This part joins a robot's elbow drive to its forearm. Datum: elbow axis at the output bearing's inner-ring face; z outward, x along the forearm.

- Bearing ring: 40 mm bore, to be clamped by this part.
- Drive output: 40 mm spigot, 1.8 mm high; six M4 threads on a 30 mm circle, the first at 30 degrees; two 3 mm pins at x = ±15, reaching z = 6.
- Fixed housing, within 56 mm of the axis: up to z = 3 outside a 44.4 mm bore, up to z = 7.5 outside 52 mm.
- Stop pin: 5 mm, at radius 30, reaching z = 11. Relative to this part it travels from 92 to 322 degrees; the folded arm rests on it at 322.
- Forearm fitting: face at z = 8, below this part; M4 threads at x = 64 and 100, y = ±12; a 22 x 28 mm pocket, 2.2 deep, corner radius 7, centred at x = 82.

Torque is 14.4 N m held, 36 N m peak. Yearly need: 100.

Torque has to pass from a small bolt circle to a fitting 64 mm away, past a fixed housing. A 44 mm hub reaches down through the housing's bore. Its end ring centres on the 40 mm spigot, while the floor inside stands 0.2 mm clear of the output's face, so the six screws clamp the bearing ring.

The plate starts at z = 8, half a millimetre above the housing. A 70 mm flange holds the stop groove, 3.5 mm deep over a 1.5 mm floor. The groove runs 2 degrees past the travel at 92 degrees. At the folded end it stops 0.5 degrees short, which takes up the pin's play.

Towards the forearm the plate is 38 mm wide and 8 mm thick. At the first pair of screw holes, 36 N m gives 36,000 x 19 / 21,800 = 31 MPa. A 2 mm key fits the pocket with 0.1 mm play and stops the joint turning if the screws slip.

6061-T6 is milled from two sides: hub, key and groove first, then the outer face.

CAD program (CadQuery, mm):

```python
"""Forearm plate. z = 0 here is the floor inside the hub, at z = 2 in the brief; x and the axis are the same."""

import math
import cadquery as cq

ELBOW_FOLD = 38  # angle between the links at the rest pose
RANGES = {"elbow": (0, 230)}
CLEARANCE = {4: 4.5}
COUNTERBORE = {4: 8}
SLIP = 0.02
LEAD_IN = 0.3
OVERTRAVEL, AT_REST = 2, -0.5  # degrees that a stop groove's arc runs past the range; at rest it ends short by the pin's play
OUTPUT_Z = 2
MOUNT_WALL = 6

# the large module
ROLLER_ID = 40
HUB_D, HUB_H = 44, MOUNT_WALL
CIRCLE, COUNT, SCREW, GRIP, PIN = 30, 6, 4, 6, 3
STOP_D, STOP_R, GROOVE = 5, 30, 3.5

HORN_D = 70
STOP_FLANGE = HUB_H + GROOVE + 1.5  # the back of a disc that holds a stop groove
FORE_PLATE_T = 8
FORE_FROM = 58
FORE_TAPER = 106
FORE_H = 38
FORE_SCREWS, FORE_KEY = [(x, y) for x in (64, 100) for y in (-12, 12)], (22, 28, 2)


def polar(r, angle):
    return r * math.cos(math.radians(angle)), r * math.sin(math.radians(angle))


def bolt_circle(d, count, start=0):
    return [polar(d / 2, start + 360 * k / count) for k in range(count)]


def both_sides(points):
    """A half outline and its mirror image about x."""
    return [(x, -y) for x, y in points] + points[::-1]


def stop_groove(middle, travel, before=OVERTRAVEL, after=OVERTRAVEL):
    """The arc in which a module's stop pin runs."""
    start, end = middle - travel / 2 - before, middle + travel / 2 + after
    mid = (start + end) / 2
    width = STOP_D + 0.6
    inner, outer = STOP_R - width / 2, STOP_R + width / 2
    return (
        cq.Workplane("XY", origin=(0, 0, HUB_H))
        .moveTo(*polar(outer, start))
        .threePointArc(polar(outer, mid), polar(outer, end))
        .tangentArcPoint(polar(inner, end), relative=False)
        .threePointArc(polar(inner, mid), polar(inner, start))
        .tangentArcPoint(polar(outer, start), relative=False)
        .close()
        .extrude(GROOVE)
    )


def travel_of(axis):
    return RANGES[axis][1] - RANGES[axis][0]


top = HUB_H + FORE_PLATE_T

flange = (
    cq.Workplane("XY", origin=(0, 0, HUB_H))
    .circle(HORN_D / 2)
    .extrude(STOP_FLANGE - HUB_H)
    .union(
        cq.Workplane("XY", origin=(0, 0, HUB_H))
        .polyline(both_sides([polar(HORN_D / 2, 75), (FORE_FROM, FORE_H / 2), (FORE_TAPER, FORE_H / 2)]))
        .close()
        .extrude(STOP_FLANGE - HUB_H)
    )
    .edges("|Z")
    .filter(lambda e: abs(e.Center().x - FORE_FROM) < 1)
    .fillet(30)
    .edges("|Z")
    .edges(">X")
    .fillet(4)
)

rib = (
    cq.Workplane("XY", origin=(0, 0, STOP_FLANGE))
    .circle(HUB_D / 2)
    .extrude(top - STOP_FLANGE)
    .union(
        cq.Workplane("XY", origin=(0, 0, STOP_FLANGE))
        .box(FORE_TAPER, FORE_H, top - STOP_FLANGE, centered=(False, True, False))
    )
    .edges("|Z")
    .edges("<X")
    .fillet(30)
    .edges("|Z")
    .edges(">X")
    .fillet(4)
)

forearm_key = (
    cq.Workplane("XY", origin=((FORE_FROM + FORE_TAPER) / 2, 0, HUB_H - FORE_KEY[2]))
    .rect(FORE_KEY[0] - 0.1, FORE_KEY[1] - 0.1)
    .extrude(FORE_KEY[2])
    .edges("|Z")
    .fillet(7)
)

# The hub of a driven piece, z = 0 just clear of the planet carrier: its ring centres on the carrier and clamps the bearing's inner ring.
hub = cq.Workplane("XY", origin=(0, 0, -OUTPUT_Z)).circle(HUB_D / 2).extrude(OUTPUT_Z + HUB_H)
seat = cq.Workplane("XY", origin=(0, 0, -OUTPUT_Z)).circle(ROLLER_ID / 2).extrude(OUTPUT_Z)

result = (
    flange.union(rib)
    .union(forearm_key)
    .union(hub)
    .cut(seat)
    .faces("<Z")
    .edges(cq.selectors.RadiusNthSelector(0))
    .chamfer(LEAD_IN)
    # the folded forearm lies on the pin
    .cut(stop_groove(360 - ELBOW_FOLD - travel_of("elbow") / 2, travel_of("elbow"), after=AT_REST))
    .faces(">Z")
    .workplane(origin=(0, 0, top))
    .pushPoints(bolt_circle(CIRCLE, COUNT, 180 / COUNT))
    .cboreHole(CLEARANCE[SCREW], COUNTERBORE[SCREW], top - GRIP)
    .pushPoints(bolt_circle(CIRCLE, 2))
    .hole(PIN + SLIP)
    .pushPoints(FORE_SCREWS)
    .cboreHole(CLEARANCE[4], COUNTERBORE[4], FORE_PLATE_T / 2)
)
```
